A toy robot's foot must roll forwards only, and this piece locks its rear roller against turning back. From the foot's centre and the top of its 0.5 mm steel sole, the roller's axis lies 14 mm to the rear and 2.5 mm up, with twelve ratchet teeth between radii of 1.85 and 2.3 mm, 2.1 to 4.7 mm to the right; under the roller the sole is open from 10.1 to 17.9 mm to the rear; two slots in the sole, 0.6 × 3.1 mm, lie 2.75 and 7.85 mm to the right and 8.5 mm to the front, and the ankle's rivets reach 1.7 mm to the right. The toy's full 1 N on one rubber tyre puts about 2 N on a tooth. It must click lightly, and 32,000 are needed a year.

A light click and a firm lock ask for a long thin leaf, pushed end-on by the teeth. The slots lie well forward, so the leaf can be about 17 mm long. In brass 0.25 mm thick and 2.2 mm wide it bends easily as the teeth pass. End-on it buckles at about π² × 300/(0.7 × 17.4)² = 20 N. I count on 15 N, still far above the 2 N needed, so the tyre skids first.

The leaf runs 3.55 mm to the right, under the ratchet and clear of the ankle's rivets. It rises at 1.4° so that its tip stands among the teeth just before the roller's axis. It is bent further than it sits, and that keeps it pressed on.

A pad of 3.6 × 5.4 mm lies flat on the sole. Two tabs, 3 mm wide, pass through the slots and fold underneath, so no rivet is needed. Pad, leaf and tabs are one blank.

The part in build123d (millimetres):

```python
"""Foot pawl. A leaf on the sole; its tip stands in the rear roller's ratchet, so that the foot only rolls forward."""

import math
from build123d import *

TIN = 0.2
LAP_PLAY = 0.04                     # between the sole and the tabs folded under it
TAB_W = 2.0
FOLD = 1.3                          # the folded end of a tab
SOLE_T = 0.5
ROLLERS_Y = (-15.5, 14.0)           # the front and rear rollers' axes, from the foot's centre
CLICK_ROOT = 1.85
CLICK_AT = -4
PAWL_T, PAWL_W, PAWL_X, PAWL_ROOT, PAWL_RISE, PAWL_BEND = 0.25, 2.2, -3.55, -3.6, 1.4, 0.2       # the leaf bears 15 N end-on: the tyre skids first
PAD_AT, PAD_W, PAD_L, PAWL_TAB_W = (-5.3, -8.5), 4.4, 5.4, 3.0      # the pawl's pad, and the tabs that hold it on the sole


def outline(*corners):
    """A face through corners (u, v) or (u, v, radius)."""
    with BuildSketch(mode=Mode.PRIVATE) as shape:
        Polygon(*(c[:2] for c in corners), align=None)
        for u, v, r in (c for c in corners if len(c) == 3 and c[2]):
            fillet(shape.vertices().sort_by_distance((u, v, 0))[0], r)
    return shape.sketch


def strip(path, t, inside):
    """The section of sheet t thick whose middle follows the path, bent with that inside radius."""
    points, sides = [Vector(p) for p in path], []
    ways = [(b - a).normalized() for a, b in zip(points, points[1:])]
    for side in (1, -1):
        out = [Vector(-w.Y, w.X) * (side * t / 2) for w in ways]
        here, edges = points[0] + out[0], []
        for p, a, b, m, n in zip(points[1:], ways, ways[1:], out, out[1:]):
            back = (inside + t / 2) * math.tan(math.radians(a.get_angle(b)) / 2)
            edges += [Edge.make_line(here, p - a * back + m), Edge.make_tangent_arc(p - a * back + m, a, here := p + b * back + n)]
        sides.append([*edges, Edge.make_line(here, points[-1] + out[-1])])
    ends = [Edge.make_line(sides[0][k] @ at, sides[1][k] @ at) for k, at in ((0, 0), (-1, 1))]
    return Face(Wire([*sides[0], *sides[1], *ends]))


def tab(at, along, out, path, width=TAB_W, t=TIN, inside=0.1):
    """A bent tab: its path counts from at, in the directions along and out."""
    plane = Plane(at, x_dir=along, z_dir=Vector(along).cross(Vector(out))).offset(-width / 2)
    return Solid.extrude(plane * strip(path, t, inside), plane.z_dir * width)


folded = True

tip, wing = ROLLERS_Y[1] + CLICK_ROOT * math.sin(math.radians(CLICK_AT)) - 0.05, PAD_W / 2 + PAWL_BEND + PAWL_T / 2
rise = (tip - PAWL_ROOT) * math.tan(math.radians(PAWL_RISE))
under, (x, y), half, neck = -SOLE_T - PAWL_T - LAP_PLAY, PAD_AT, PAD_W / 2 - 0.4, PAWL_ROOT - 0.4
with BuildPart() as pawl:
    with BuildSketch():
        add(outline((x - half, y - PAD_L / 2, 0.5), (x + half, y - PAD_L / 2, 0.5), (x + half, y + PAD_L / 2, 0.5), (PAWL_X + PAWL_W / 2, neck - 0.8, 0.5),
                    (PAWL_X + PAWL_W / 2, neck), (PAWL_X - PAWL_W / 2, neck), (x - half, y + PAD_L / 2, 0.5)))
    extrude(amount=PAWL_T)
    add(tab((PAWL_X, 0, PAWL_T / 2), (0, 1, 0), (0, 0, 1), [(neck, 0), (PAWL_ROOT, 0), (tip, rise)], PAWL_W, PAWL_T, 2))
    path = [(1, 0), (wing, 0), (wing, under), (wing - FOLD, under)] if folded else [(1, 0), (wing, 0), (wing, under - FOLD + 0.1)]
    add([tab((x, y, PAWL_T / 2), (s, 0, 0), (0, 0, 1), path, PAWL_TAB_W, PAWL_T, PAWL_BEND) for s in (1, -1)])

result = pawl.part
```
